Each front wheel of a robotic mower carries free-turning rubber rollers, and this part is the hub inside one roller: 32 a mower, 960,000 a year. It turns on a fixed stainless pin, 5 mm in diameter, between two spoke faces 40.2 mm apart. A rubber barrel, 39 mm long and 34 mm across at the middle, is pressed and cured directly on it with heat. One roller may carry the wheel's whole shock load of 141 N, and side forces push it against the spokes. It runs in wet grass and soil and gets no grease.

At nearly a million a year this should be a single moulding with no machining and no separate bearing. The material is unfilled PBT. It runs on stainless steel without grease, and it melts at about 223 °C, well above the temperature at which rubber cures, so the barrel can be formed on it. The core is first coated with a rubber bonding agent; without it, thrust could slide the barrel along the smooth tube until it rubs on a spoke.

It is a plain tube. The 5.2 mm bore leaves 0.2 mm on the pin for fine dirt. Pressure on the pin is low: 141 / (5 × 39.6) = 0.7 MPa.

The length of 39.6 mm does two jobs. It leaves 0.6 mm of end play between the spokes while the core is dry, and it stands 0.3 mm out of the rubber at each end. The hard ends then take the thrust, and the rubber does not drag on the spokes. The outside is 10 mm, a wall of 2.4 mm. A slide forms the bore.

PA6 also runs dry on stainless steel and stands the cure, but a core of it would fail in the wet. Soaked through, PA6 grows 2 to 3% in length, here 0.8 to 1.2 mm, which is 0.2 to 0.6 mm more than the end play, and the roller would jam between its spokes. PBT grows by less than 0.2% in water, under 0.1 mm here, so at least 0.5 mm of end play is left.

The model, in CadQuery:

```python
"""Roller core, of unfilled PBT. It is coated with a rubber bonding agent before the barrel is cured on it."""

import cadquery as cq

ROLLER_L = 39
ROLLER_CORE = (5.2, 10, ROLLER_L + 0.6)

bore, outside, length = ROLLER_CORE
core = (
    cq.Workplane("XY")
    .workplane(offset=-length / 2)
    .circle(outside / 2)
    .circle(bore / 2)
    .extrude(length)
)

result = core
```
